A 3 kg shield cover swings on two vertical pins, one above the other. Design the pin; we need 80 a year.

Each pin joins two flat aluminium arms, both 6 mm thick with a 6 mm hole. One arm is fixed and the other turns through 90°. Their facing sides are 1.6 mm apart, so the stack is 13.6 mm high. At the lower hinge a washer fills that gap and carries the cover's weight.

With someone leaning on the open cover, the arms pull sideways on the pin in opposite directions with up to 200 N. The pin drops in from above, must not work its way out, and has to come out again with simple tools when the cover is taken off. It lives indoors and is handled with bare hands, without regular oiling.

The pin is turned in one piece from 303 stainless, which cuts freely and does not rust under fingers. The shank is 5.95 mm, for a running fit in the 6 mm holes.

The worst load is 200 N passing between the middles of the two arms, 7.6 mm apart. Taking that whole lever, 1,520 N·mm on a 5.95 mm shank gives about 73 MPa, against a yield of some 240. A thicker pin would gain nothing.

A head 10 mm across and 2 mm high stops it from falling through. Near the lower end is a groove 0.75 mm wide and 5 mm in diameter for a standard E-clip, which a screwdriver removes. The groove starts 14.2 mm under the head, so the 13.6 mm stack keeps 0.6 mm of play and the clip never clamps the arms. A chamfered tip finds the second hole.

CAD program (FreeCAD, mm):

```python
"""Hinge pin."""

import FreeCAD as App
import Part
from FreeCAD import Vector

LUG_T = 6
LUG_GAP = 1.6
HINGE_GRIP = 2 * LUG_T + LUG_GAP + 0.6


def turned(*outline):
    """A piece revolved about z from (diameter, z) points."""
    points = [Vector(d / 2, 0, z) for d, z in outline]
    profile = Part.Face(Part.makePolygon(points + points[:1]))
    return profile.revolve(Vector(0, 0, 0), Vector(0, 0, 1), 360)


z = -HINGE_GRIP

result = turned((0, 2), (9, 2), (10, 1.5), (10, 0), (5.95, 0), (5.95, z), (5, z), (5, z - 0.75), (5.95, z - 0.75), (5.95, z - 2.2), (5, z - 2.7), (0, z - 2.7))
Part.show(result)
```
